Clean water with mild detergent has to be spread evenly over a 440 mm wide scrubbing brush. A pump sends 0.3 l/min at most to this part, which lies level above the brush's housing and rides with it. From its middle, the housing has six slots below it, each 14 mm long and 6 mm wide, at ±34, ±102 and ±170 mm. Two clips for 8 mm round hold it at ±140 mm. An 8 mm push-in elbow feeds one end and a push-in cap shuts the other; each grips 10 mm, and the ends lie at ±190 mm. The floor may slope by a degree. Yearly need: 2,000.

Even flow comes from making the outlets the only real resistance. Six 0.8 mm holes have 3 mm² together, so 5 ml/s leaves at 1.7 m/s, which takes well over 1 kPa. Along the 6 mm bore the water moves at only 0.18 m/s and loses almost nothing. A degree of slope over 340 mm is 58 Pa, so it hardly shifts the flow. With 2 mm holes the jets would need only about 35 Pa, and the low end would take most of the water.

The fittings and clips call for 8 mm outside. I use stainless tube with a 1 mm wall, sawn to 380 mm and drilled through the lower wall only. It doesn't rust, stays straight between the clips, and its small holes keep their size.

The part in CadQuery (millimetres):

```python
"""Drip bar."""

import cadquery as cq

DRIP_D = 8
DRIP_X = 190
DRIP_HOLES = range(-170, 171, 68)
DRIP_WALL, JET_D = 1, 0.8

bar = (
    cq.Workplane("YZ", origin=(-DRIP_X, 0, 0))
    .circle(DRIP_D / 2)
    .circle(DRIP_D / 2 - DRIP_WALL)
    .extrude(2 * DRIP_X)
)
jets = (
    cq.Workplane("XY")
    .pushPoints([(x, 0) for x in DRIP_HOLES])
    .circle(JET_D / 2)
    .extrude(-DRIP_D)
)

result = bar.cut(jets)
```
